Please design the fixed foot of a swinging dough-scoring arm; we need 500 a year. Datum: middle of the stand's seats, X forward, Z up.

- Stand: M20 bolts at (±318, ±252) and (±247, ±322), on 172 mm seats at (±282, ±287). Sleeves 30 mm across rise 11.5 mm at (318, 252) and (−318, −252). Round the seats the stand is a closed plate with drain holes, its top at Z 2.
- Swing reducer at Z 235: pilot 190, twelve M16 screws from below on a 290 circle, four each round 60°, 180° and 300°, 20° apart. Oil ports at 0°, 120° and 240°.
- Plug plate at X −410, 420 × 150, M6 screws at Y ±195, Z 74 and 152. Cables run from it up the middle.
- A 40 mm pin at radius 275 hangs to Z 218. Stop it just beyond ±165°, at 28 kN. At the front it must drop to Z 120.
- Also screwed on: a 44 mm square buffer, M8 at (−365, 152), Z 200; the swing's zero pointer, two M4 at (−276, ±8), Z 255; an earth wire, M6 from below at (−360, 100), Z 166.

One foot takes 20 kN. Customers may add a stop in 15° steps. Wash water must run out.

A drum with four feet, a cable bay and a lug suits one casting. I choose ductile iron, sand cast upright over one main core, with walls of about 16 mm.

The underside is open, so water drains from the inside. The stand's plate lies only 16 mm below the rim, so the cables are reached from the rear, through the 336 mm wide opening behind the plug plate. The drum's rim stays 18 mm above the seats, which leaves only four soles to mill for the stand. Each foot is 52 mm thick under its two bolts, which share the 20 kN. Eight ribs inside stiffen the drum below the reducer's seat. That seat is 37 mm thick at the screws, and its pilot is bored to H7.

At the rear a lug rises to Z 255, so the pin overlaps it by 37 mm in height. A recess in the front wall lets the pin drop out. Its floor falls 1.5° to the front. Square to the recess's back, which leans 1.5° as draft, the floor would fall towards the drum's middle, and nearly 3 mm of wash water would stand there. Twenty pads on the deck, 15° apart on each side, have M12 threads for the customer's stop. Between the last two pads on each side the deck alone would lie below the cable bay's roof, which would dam about 2 mm of water there. So the roof, at Z 182, runs forward between these pads to the drum's raised middle.

The part in CadQuery (millimetres):

```python
"""Base."""

import math
import cadquery as cq

DRAFT, STOCK, SPOT, LEAD = 1.5, 3, 2, 1  # degrees of draft, machining stock, depth of spot faces, lead-in chamfer of bores
H7 = 0.02
PITCH = {4: 0.7, 6: 1, 8: 1.25, 12: 1.75, 16: 2}
UP = (0, 0, 1)
DOWN = (0, 0, -1)
FORE = (1, 0, 0)
AFT = (-1, 0, 0)
SIDES = (1, -1)  # left, right
BASE_R, BASE_RIM, BASE_DECK, BASE_TOP, BASE_BACK, BASE_WALL = 336, 18, 175, 235, -410, 16
FOOT_TOP, PAD_TOP, PAD_HOLE_R = 52, 188, 305
PAD_ANGLES = [side * (20 + 15 * k) for side in SIDES for k in range(10)]
FOOT_BOLTS = [(sx * x, sy * y) for sx in SIDES for sy in SIDES for x, y in ((318, 252), (247, 322))]
SOLES, SOLE_D = [(sx * 282, sy * 287) for sx in SIDES for sy in SIDES], 184
SLEEVES, SLEEVE_D, SLEEVE_DEEP = [FOOT_BOLTS[0], FOOT_BOLTS[6]], 30, 12  # guide sleeves round two opposite bolts
PANEL_SCREWS = [(side * 195, z) for side in SIDES for z in (74, 152)]
BASE_BUFFER, EARTH = (-365, 152, 200), (-360, 100, 166)
BASE_LUG_TOP, TURN_SYNC_SCREWS = 255, [(-276, side * 8) for side in SIDES]
CARRIER_PILOT, CARRIER_SEAT, CARRIER_PCD = 190, 198, 290
OIL_ANGLES = (0, 120, 240)  # the carrier's oil holes; the front one drains
CARRIER_ANGLES = [a + 20 * k + 30 for a in OIL_ANGLES for k in range(4)]
PLUG_D, PLUG_PITCH = 20, 1.5


def polar(r, angle):
    return r * math.cos(math.radians(angle)), r * math.sin(math.radians(angle))


def circle(d, angles):
    return [polar(d / 2, a) for a in angles]


def level(z, spots):
    return [(x, y, z) for x, y in spots]


DECK_PLUG = (*polar(270, PAD_ANGLES[5]), PAD_TOP - 6)


def outline(workplane, corners):
    """A closed wire through corners (u, v), or (u, v, radius) where they are rounded."""
    points, turns = [cq.Vector(c[0], c[1]) for c in corners], []
    for corner, before, at, after in zip(corners, points[-1:] + points, points, points[1:] + points[:1]):
        back, on = (before - at).normalized(), (after - at).normalized()
        half, r = back.getAngle(on) / 2, sum(corner[2:])
        if r:
            middle = at + (back + on).normalized() * (r / math.sin(half) - r)
            turns.append((at + back * (r / math.tan(half)), middle, at + on * (r / math.tan(half))))
        else:
            turns.append((at,))
    wire = workplane.moveTo(turns[0][0].x, turns[0][0].y)
    for turn, following in zip(turns, turns[1:] + turns[:1]):
        if turn[1:]:
            wire = wire.threePointArc(*turn[1:])
        wire = wire.lineTo(following[0].x, following[0].y)
    return wire.close()


def oblong(centre, long, wide, radius, angle=0):
    """The corners of a rounded rectangle."""
    c, s = math.cos(math.radians(angle)), math.sin(math.radians(angle))
    return [
        (centre[0] + u * c - v * s, centre[1] + u * s + v * c, radius)
        for u, v in ((long / 2, wide / 2), (-long / 2, wide / 2), (-long / 2, -wide / 2), (long / 2, -wide / 2))
    ]


def slab(corners, low, high, parting, edge=4, draft=DRAFT):
    """A cast plate: the corners give its outline at the parting, from which it is drafted; its free edges are rounded."""
    plate = cq.Workplane()
    if low < parting:
        plate = plate.union(outline(cq.Workplane(), corners).extrude(parting - low, taper=draft).mirror("XY"))
    if high > parting:
        plate = plate.union(outline(cq.Workplane(), corners).extrude(high - parting, taper=draft))
    plate = plate.faces("|Z").filter(lambda f: abs(f.Center().z) > 0.1).edges().fillet(edge)
    return plate.translate((0, 0, parting))


def prism(corners, workplane, start, end):
    return outline(workplane.workplane(offset=start), corners).extrude(end - start)


def turned(*profile):
    """A solid of revolution about z, through corners (r, z)."""
    return outline(cq.Workplane("XZ"), profile).revolve(360, (0, 0, 0), (0, 1, 0))


def around(body, angles):
    """Copies of a body, turned about z."""
    return cq.Workplane().newObject([body.rotate((0, 0, 0), UP, a).val() for a in angles])


def cutter(kind, d, depth=STOCK + 1, pitch=None):
    r = d / 2
    if kind == "face":
        return turned((0, 0), (r, 0), (r, depth), (0, depth))
    if kind == "bore":
        return turned((0, 0.5), (r + LEAD + 0.5, 0.5), (r, -LEAD), (r, -depth), (0, -depth))
    if kind == "sink":
        return turned((0, 1), (r, 1), (r, -depth), (0, -depth))
    if kind == "drill":
        return turned((0, 3), (r, 3), (r, -depth), (0, -depth - 0.6 * r))
    pitch = pitch or PITCH[d]
    core, drilled = round(d - pitch + 0.01, 1), depth + 2 * pitch
    return turned((0, 1), (r, 1), (r, -depth), (core / 2, -depth), (core / 2, -drilled), (0, -drilled - 0.3 * core))


def cutters(cuts):
    tools = []
    for kind, name, spots, way, *sizes in cuts:
        tool = cutter(kind, *sizes).val()
        tools += [tool.moved(cq.Plane(origin=spot, normal=way).location) for spot in spots]
    return cq.Workplane().newObject(tools)


def base_notch(grow=0):
    """The recess in the base's front through which the stop pin is changed. Its floor falls to the front, so that water runs out; its back leans the other way, as draft."""
    recess = prism(
        [(-104 - grow, 222), (-58 - grow, 83 - grow, 14), (58 + grow, 83 - grow, 14), (104 + grow, 222)],
        cq.Workplane("YZ").transformed(rotate=(DRAFT, 0, 0)), 210 - grow, 366,
    )
    behind = prism(
        [(-150, 0), (150, 0), (150, 250), (-150, 250)],
        cq.Workplane("YZ").transformed(rotate=(-DRAFT, 0, 0)), 180 - grow, 228 - grow,
    )
    return recess.cut(behind)


def base_skin():
    foot = slab([(262, 112, 10), (382, 212, 20), (382, 360, 28), (190, 360, 24), (112, 262, 10)], BASE_RIM, FOOT_TOP + SPOT, BASE_RIM, 6)
    foot = foot.union(slab(oblong(SOLES[0], 166, 80, 39, -45), -STOCK, BASE_RIM, BASE_RIM, 2, 8))
    sections = [
        outline(cq.Workplane(origin=(0, 0, z)), oblong(((285 + tip) / 2, 0), tip - 285, wide, 8)).val()
        for z, tip, wide in ((30, 402, 26), (BASE_DECK - 7, 340, 19))
    ]
    gusset = cq.Workplane(obj=cq.Solid.makeLoft(sections)).faces(">Z").edges().fillet(5)
    for side in SIDES:
        foot = foot.union(gusset.translate((0, side * 93, 0)).rotate((0, 0, 0), UP, 45))

    base = turned((0, BASE_RIM), (BASE_R + 2, BASE_RIM), (BASE_R - 5, BASE_DECK, 10), (216, BASE_DECK + 4, 14), (200, 196, 14), (198, BASE_TOP + STOCK, 2), (0, BASE_TOP + STOCK))
    pad = slab(oblong((280, 0), 84, 48, 7), BASE_DECK - 4, PAD_TOP, BASE_DECK - 4, 3, 8)
    base = base.union(around(pad, PAD_ANGLES))  # seats for a movable stop
    base = base.cut(base_notch())
    base = base.union(slab(oblong((-297, 0), 222, 380, 14), BASE_RIM, BASE_DECK + 7, BASE_RIM, 6))  # connector bay; its roof runs in to the drum's raised middle, so that no water stands between the last pads
    base = base.union(prism([(-212, BASE_RIM), (212, BASE_RIM), (212, 178, 10), (-212, 178, 10)], cq.Workplane("YZ"), BASE_BACK, BASE_BACK + 22))
    base = base.union(slab(oblong((-284, 0), 64, 92, 16), BASE_DECK, BASE_LUG_TOP, BASE_DECK, 8, 3))  # lug for the stop pin
    base = base.union(slab(oblong((-250, 0), 40, 42, 10), BASE_DECK, BASE_LUG_TOP - 2, BASE_DECK, 4, 3))  # its rib
    for side in SIDES:  # pads on the bay's deck
        base = base.union(slab(oblong((-368, side * 92), 26, 50, 6), BASE_DECK, PAD_TOP, BASE_DECK, 2, 8))
    base = base.union(slab(oblong(BASE_BUFFER[:2], 54, 54, 8), BASE_DECK - 5, BASE_BUFFER[2], BASE_DECK - 5, 2, 3))
    other = foot.mirror("XZ")
    return base.union(around(foot, (0, 180))).union(around(other, (0, 180)))


def base_room():
    inner, roof = BASE_R - BASE_WALL, BASE_DECK - BASE_WALL
    room = turned((0, -20), (inner + 3, -20), (inner - 5, roof, 12), (190, roof + 4, 14), (174, CARRIER_SEAT - SPOT, 8), (0, CARRIER_SEAT - SPOT))
    room = room.union(prism([(-168, -20), (168, -20), (166, 166, 14), (-166, 166, 14)], cq.Workplane("YZ"), BASE_BACK - 30, -200))
    room = room.cut(base_notch(BASE_WALL))
    rib = slab([(340, 200), (176, 200), (200, 140, 30), (300, 24, 10), (340, 24)], -7, 7, 0).rotate((0, 0, 0), (1, 0, 0), 90)
    return room.cut(around(rib, [side * a for side in SIDES for a in (32, 62, 118, 140)]))


BASE_FACES = [
    ("face", "soles", level(0, SOLES), DOWN, SOLE_D),
    ("face", "reducer face", [(0, 0, BASE_TOP)], UP, 404),
]
BASE_CUTS = [
    ("bore", "guide sleeves", level(0, SLEEVES), DOWN, SLEEVE_D, SLEEVE_DEEP),
    ("sink", "seats of the carrier screws", level(CARRIER_SEAT - SPOT, circle(CARRIER_PCD, CARRIER_ANGLES)), DOWN, 26, SPOT),
    ("bore", "reducer pilot", [(0, 0, BASE_TOP)], UP, CARRIER_PILOT + H7, 40),
    ("sink", "seats of the foot bolts", level(FOOT_TOP + SPOT, FOOT_BOLTS), UP, 40, SPOT),
    ("sink", "O-ring recesses", level(BASE_TOP, circle(CARRIER_PCD, OIL_ANGLES)), UP, 30, 2.4),
    ("sink", "seat of the deck plug", level(PAD_TOP, [DECK_PLUG[:2]]), UP, 34, PAD_TOP - DECK_PLUG[2]),
    ("drill", "carrier screws", level(BASE_TOP, circle(CARRIER_PCD, CARRIER_ANGLES)), UP, 17.5, 40),
    ("drill", "foot bolts", level(FOOT_TOP, FOOT_BOLTS), UP, 22, 56),
    ("tap", "levelling screws", level(FOOT_TOP + SPOT, [(sx * x, sy * y) for sx in SIDES for sy in SIDES for x, y in ((354, 332), (316, 334), (356, 294))]), UP, 16, 40),
    ("tap", "movable stop", level(PAD_TOP, circle(2 * PAD_HOLE_R, PAD_ANGLES)), UP, 12, 16),
    ("tap", "buffer", [BASE_BUFFER], UP, 8, 16),
    ("tap", "deck plug", [DECK_PLUG], UP, PLUG_D, 25, PLUG_PITCH),
    ("tap", "sync plate", level(BASE_LUG_TOP, TURN_SYNC_SCREWS), UP, 4, 9),
    ("tap", "user holes", [(-330, side * 118, BASE_DECK + 7) for side in SIDES], UP, 8, 9),
    *[("drill", "setting-out mark", level(BASE_RIM + 9, [polar(BASE_R + 2, a)]), (*polar(1, a), 0), 8, 2) for a in (-90, 0, 90)],
    ("tap", "earth", [EARTH], DOWN, 6, 9),
    ("tap", "connector plate", [(BASE_BACK, y, z) for y, z in PANEL_SCREWS], AFT, 6, 13),
    ("tap", "oil drain", [(200, 0, 217)], FORE, PLUG_D, 17, PLUG_PITCH),
    ("drill", "oil way", [(200, 0, 217)], FORE, 8, 62),
    ("drill", "oil way from the reducer", [(CARRIER_PCD / 2, 0, BASE_TOP)], UP, 6, 18),
]

casting = base_skin().cut(base_room())
result = casting.cut(cutters(BASE_FACES)).cut(cutters(BASE_CUTS))
```
